- Rear wall of a benchtop analyzer. It carries mains inlet and fan, lets air in, and supports the rear of the hood.
- Datum: x from the middle, z up from the bench; depths forwards from the panel's outer face.
- Base plate top at z 28: M4 threads at x -170, 0 and 170, 15 deep.
- The hood slides over from above: inside 504 wide, roof underside z 463. Its M4 side screws sit 15 deep at z 140 and 410.
- 80 mm fan, blowing out, at (160, 350): holes 71.5 square. Fingers must not reach it.
- C14 inlet at (-170, 335): body 27.1 x 47.1 upright, M3 at 20 to each side.
- USB-B socket behind (-22, 301).
- M4 earth point at (-205, 330).
- Plugs are pulled with up to 50 N. Indoors; edges safe to touch.
- 300 a year.

I make the panel from one 2 mm sheet of 5052-H32, laser-cut, bent and powder-coated. The coat insulates, so a 12 mm circle round the earth hole is masked on the inner face, and the earth lug sits on bare metal. All openings come from the laser without a tool.

Flanges 24 mm deep on all four sides stiffen it against the pull of the plugs. The bottom one takes three screws into the base. The side ones hold clinch nuts in 5.4 mm holes for the hood. The flanges stop 6 mm short of the corners, so that the bends do not meet.

Outside it is 503 mm wide and ends at z 462.3. The hood passes with 0.5 mm at each side and 0.7 mm above.

Nine slots 5 mm high form the fan's guard, with 3 mm bars between them. They open about 27 cm². Twelve inlet slots of 60 x 4 mm, high on the other side, open 28 cm², so the inlet is no tighter than the outlet.

The cut blank is brushed to a 0.3 mm edge break, as it is too large for our tumbler.

The model, in build123d:

```python
"""Rear panel. Here y runs backwards, with the panel's outer face at y 506: a depth of 15 is y 491."""

from math import sqrt
from build123d import *

UP, DOWN, LEFT, RIGHT, FRONT, BACK = (0, 0, 1), (0, 0, -1), (-1, 0, 0), (1, 0, 0), (0, -1, 0), (0, 1, 0)
SIDES, CUT = (-1, 1), Mode.SUBTRACT
CLEAR = {2: 2.4, 2.5: 2.9, 3: 3.4, 4: 4.5, 5: 5.5, 6: 6.6}  # clearance holes; tapped holes are drawn at the thread's size


def grid(dx, dy, x=0, y=0):
    """The corners of a rectangle about x, y, or a pair of points if one side is 0."""
    return sorted({(x + i * dx / 2, y + j * dy / 2) for i in SIDES for j in SIDES})


def at(x, y, z, way=UP, x_dir=None):
    return Location(Plane((x, y, z), x_dir or (BACK if way[0] else RIGHT), way))


def on(points, z, way=UP, frame=Location()):
    return [frame * at(x, y, z, way) for x, y in points]


WIDTH = 508
TOP = 465
LIP_PLAY = 0.7
SHEET, BEND_R, FLANGE, CLINCH_D = 2, 3, 24, 5.4
EDGE_BREAK = 0.3  # hood, rear panel and base are too large to tumble: their cut blanks are brushed on both sides
BASE_Z, PLATE_T, DECK_Z, DECK_T, PANEL_Y = 20, 8, 280, 6, 506
BASE_TOP, DECK_TOP, INSIDE_X = BASE_Z + PLATE_T, DECK_Z + DECK_T, WIDTH / 2 - SHEET
CHASSIS_X = INSIDE_X - 0.5
ANGLE_HOLE = 15
PANEL_BOLTS = [(x, PANEL_Y - ANGLE_HOLE) for x in (-170, 0, 170)]
HOOD_REAR = [(PANEL_Y - ANGLE_HOLE, z) for z in (140, 410)]
FAN, FAN_HOLES = at(160, PANEL_Y - SHEET, 350, FRONT), grid(71.5, 71.5)
INLET, INLET_BOLTS, USB_X = at(-170, PANEL_Y, 335, BACK, LEFT), grid(40, 0), -22
EARTH_X = -205
PANEL_EARTH = at(EARTH_X, PANEL_Y - SHEET, 330, FRONT, DOWN)
STANDOFF, BOARD_T = 8, 1.6


def rod(d, z0, z1, places=((0, 0),), mode=Mode.ADD):
    with Locations(*places), Locations((0, 0, (z0 + z1) / 2)):
        Cylinder(d / 2, z1 - z0, mode=mode)


def holes(d, depth, places):
    rod(d, -depth, 0, places, CUT)


def folded(corners, width, t=SHEET, r=BEND_R, plane=Plane.YZ):
    """A sheet bent along a line that turns left at each corner; the line is its outside."""
    with BuildSketch(plane, mode=Mode.PRIVATE) as section:
        with BuildLine():
            outside = FilletPolyline(*corners, radius=r + t)
            offset(outside, t, side=Side.LEFT)
        make_face()
    extrude(section.sketch, width / 2, both=True)


def break_edges(sheet, t, size, where=lambda e: not e.is_closed):
    """Chamfers the rims of both sides of a sheet that is t thick; as a rule, not those of its screw holes."""
    sides = sheet.faces().filter_by(lambda f: f.area > t * sum(e.length for e in f.edges()) / 2)
    rims = [e for f in sides for e in f.edges()]
    if size:
        chamfer([e for e in rims if rims.count(e) == 1 and where(e)], size)


broken = EDGE_BREAK

high, edge = TOP - SHEET - LIP_PLAY, PANEL_Y - FLANGE
corner = 2 * (SHEET + BEND_R + 1)
with BuildPart() as panel:
    folded([(edge, BASE_TOP), (PANEL_Y, BASE_TOP), (PANEL_Y, high), (edge, high)], 2 * CHASSIS_X - corner)
    folded([(CHASSIS_X, edge), (CHASSIS_X, PANEL_Y), (-CHASSIS_X, PANEL_Y), (-CHASSIS_X, edge)], high - BASE_TOP - corner, plane=Plane.XY.offset((BASE_TOP + high) / 2))
    with BuildSketch(Plane.XZ.offset(-PANEL_Y)):
        with Locations((FAN.position.X, FAN.position.Z)):
            for row in range(-32, 33, 8):  # fan guard
                with Locations((0, row)):
                    SlotOverall(2 * round(sqrt(38**2 - row**2)), 5)
        with Locations((-150, 410)), GridLocations(10, 1, 12, 1):  # air inlet
            SlotOverall(60, 4, rotation=90)
        with Locations((INLET.position.X, INLET.position.Z)):
            Rectangle(27.5, 47.5)  # C14 inlet
        with Locations((USB_X, DECK_TOP + STANDOFF + BOARD_T + 5.5)):
            RectangleRounded(18, 16, 2)  # USB-B
    extrude(amount=SHEET, mode=CUT)
    holes(5, SHEET, on(PANEL_BOLTS, BASE_TOP + SHEET))
    holes(CLEAR[5], SHEET, on(FAN_HOLES, 0, UP, FAN))
    holes(CLEAR[3], SHEET, on(INLET_BOLTS, 0, UP, INLET))
    holes(CLINCH_D, SHEET, [PANEL_EARTH])
    holes(CLINCH_D, WIDTH, [at(CHASSIS_X, y, z, RIGHT) for y, z in HOOD_REAR])
    break_edges(panel, SHEET, broken, lambda e: not e.is_closed and (abs(e.center().X) < CHASSIS_X - corner or e.length > FLANGE))  # the corner reliefs are drawn square

result = panel.part
```
